Owners complain when something knocks inside a robot vacuum, and a loose battery does. Please fill the gap above ours.

The pack weighs 0.4 kg. Its flat top is 62 × 137 mm, with rounded long edges beyond that. The bay's roof lies 1.4 mm above it, give or take 0.3 mm. Measured from the middle of the pack's top, an opening for the battery's plug starts 66 mm toward the right end. It must stay free.

Press lightly, because the lid under the pack is thin and held only at its ends. The part has to stay in the bay when the owner changes the battery, and go on pressing for years in a dry, warm place. 60,000 a year.

A soft pad takes up the gap's tolerance, which no rigid rib can. I cut it from 2 mm foam sheet on a steel-rule die.

In the nominal gap of 1.4 mm it is squeezed by 0.6 mm, or 30%. In the widest, 1.7 mm, it still presses with 0.3 mm of squeeze.

The pad measures 50 × 110 mm. It stays 6 mm inside the flat top's long edges and ends 55 mm from the middle, 11 mm short of the plug's opening. The foam is soft open-cell polyurethane, which takes about 3 kPa at 30%. Over 5,500 mm² that is about 17 N, four times the pack's weight, and holds the pack without pushing hard on the lid. Sponge rubber can press ten times as hard, so it won't do. To go on pressing for years, the grade needs a low compression set, 10% at most.

Its corners have a 2 mm radius, so they don't peel. The plain upper face takes adhesive and keeps the pad on the roof when the pack comes out.

The model, in build123d:

```python
"""Battery foam."""

import math
from build123d import *

DRAFT = 1.0
BATTERY_FOAM = 2


def rect(x0, x1, y0, y1, radius=0):
    with BuildSketch() as outline:
        with Locations(((x0 + x1) / 2, (y0 + y1) / 2)):
            Rectangle(abs(x1 - x0), abs(y1 - y0))
        if radius:
            fillet(outline.vertices(), radius)
    return outline.sketch


def tapered(outline, z0, z1, angle=DRAFT):
    """The outline at z0, narrowing by the draft angle on its way to z1."""
    way = Vector(0, 0, math.copysign(1, z1 - z0))
    solids = [Solid.extrude(Pos(0, 0, z0) * face, way * abs(z1 - z0)) for face in outline.faces()]
    if angle:
        neutral = Plane((0, 0, z0), z_dir=way)
        solids = [s.draft([f for f in s.faces() if abs(f.normal_at().Z) < 0.5], neutral, angle) for s in solids]
    return solids[0] if len(solids) == 1 else Compound(solids)


def pad(outline, z0, z1, angle=DRAFT):
    add(tapered(outline, z0, z1, angle))


with BuildPart() as foam:
    pad(rect(-25, 25, -55, 55, 2), 0, BATTERY_FOAM, 0)

result = foam.part
```
